In a micro linear servo, a greased M1.2 screw with two starts and a 0.5 mm lead drives this part over 13.5 mm, and a pushrod of 0.6 mm wire with a Z-bend takes up to 4.3 N from it, 3 mm above the screw's axis. Measured from that axis, it runs in a channel 3.05 mm wide with its roof at 1.3 and a 1.29 mm slot through the roof up to 1.9; the channel is 19.3 mm long, and its ends should stop the part about 0.5 mm beyond the stroke. Underneath, at -2.5, it carries a 0.06 mm spring contact with two 0.65 mm holes 1.15 mm apart across the travel, 1.65 mm ahead of its middle; the screw's 0.99 mm end journal must pass through it, its thread runs out just before the front wall, and 60,000 are needed a year.

The screw tries to turn this part, and the rod tries to tip it. Acetal slides well on steel and nylon, and takes a clean thread. The body is moulded with a cored bore, then drilled to 1 mm and tapped; the usual 0.95 mm drill for M1.2 would not let the 0.99 mm journal through.

The foot is 2.85 mm wide, so it meets the channel's walls before the tab can touch the slot. At 2.5 mm below the axis, it holds about 1.2 mN·m of screw torque with 0.5 N. The length of 4.7 mm leaves 14.6 mm of travel between the stops. A relief 1.5 mm wide and 0.5 mm deep at the front clears the thread's run-out and stores grease, which leaves 4.2 mm of thread against tipping.

The tab is 1 mm thick and has a 0.7 mm hole for the rod. The wire presses on it with 4.3/(0.6 x 1) = 7 MPa. Two 0.6 mm pegs below are heat-staked over the contact.

CAD program (build123d, mm):

```python
"""Slider."""

from math import radians, tan
from build123d import *

draft_angle = 0.6  # degrees, on the outer walls; bores and pegs have none
axis_h = 3.4
screw_d = 1.2
slider_l, slider_gap = 4.7, 0.9
foot_w, foot_top, nut_w, nut_top, step_r = 2.85, -1.2, 2.4, 1.1, 0.15
relief_d, relief_l = 1.5, 0.5  # holds grease, and clears the thread's run-out so that the slider meets the front wall first
tab_t, tab_top, tab_r, tab_edge_r = 1, 4.1, 1.1, 0.25
rod_hole_d, rod_hole_z = 0.7, 3
peg_d, peg_x, peg_pitch, peg_head_d, peg_head_h = 0.6, 1.65, 1.15, 1.1, 0.25
slider_bottom = slider_gap - axis_h
wiper_t = 0.06
TOP = (Align.CENTER, Align.CENTER, Align.MAX)
UPRIGHT = (Align.CENTER, Align.MIN)
lean = tan(radians(draft_angle))
pegs = [(peg_x, side * peg_pitch / 2, slider_bottom) for side in (-1, 1)]


def slider_body(bore):
    """Foot, nut and tab; the origin lies on the screw's axis."""
    steps = [(foot_w, slider_bottom, foot_top), (nut_w, foot_top, nut_top), (tab_t + lean * (tab_top - nut_top), nut_top, tab_top)]
    side = [corner for w, z0, z1 in steps for corner in ((w / 2, z0), (w / 2 - lean * (z1 - z0), z1))]
    with BuildPart(mode=Mode.PRIVATE) as body:
        with BuildSketch(Plane.YZ) as section:
            Polygon(*side, *[(-y, z) for y, z in reversed(side)], align=None)
            shoulders = [level.sort_by(Axis.X)[end] for level in section.vertices().group_by(Axis.Y)[1:3] for end in (0, -1)]
            fillet(shoulders, step_r)
        extrude(amount=slider_l, both=True)
        with BuildSketch(Plane.XZ) as flank:
            with Locations((0, slider_bottom)):
                Trapezoid(slider_l, tab_top - slider_bottom, 90 - draft_angle, align=UPRIGHT)
            fillet(flank.vertices().group_by(Axis.Y)[-1], tab_r)
        extrude(amount=foot_w, both=True, mode=Mode.INTERSECT)
        fillet([e for e in body.edges() if e.center().Z > nut_top + step_r and abs(e.center().Y) > tab_t / 4], tab_edge_r)
        with Locations((0, 0, rod_hole_z)):  # for the pushrod's Z-bend
            Cylinder(rod_hole_d / 2, foot_w, rotation=(90, 0, 0), mode=Mode.SUBTRACT)
        Cylinder(bore / 2, slider_l, rotation=(0, 90, 0), mode=Mode.SUBTRACT)
        with Locations((slider_l / 2, 0, 0)):
            Cylinder(relief_d / 2, 2 * relief_l, rotation=(0, 90, 0), mode=Mode.SUBTRACT)
    return body.part


with BuildPart() as slider:
    add(slider_body(screw_d))  # drawn at the thread's outside diameter; its core is drilled to 1 mm
    with Locations(*pegs):  # staked over the wiper
        Cylinder(peg_d / 2, wiper_t, align=TOP)
        with Locations((0, 0, -wiper_t)):
            Cylinder(peg_head_d / 2, peg_head_h, align=TOP)

result = slider.part
```
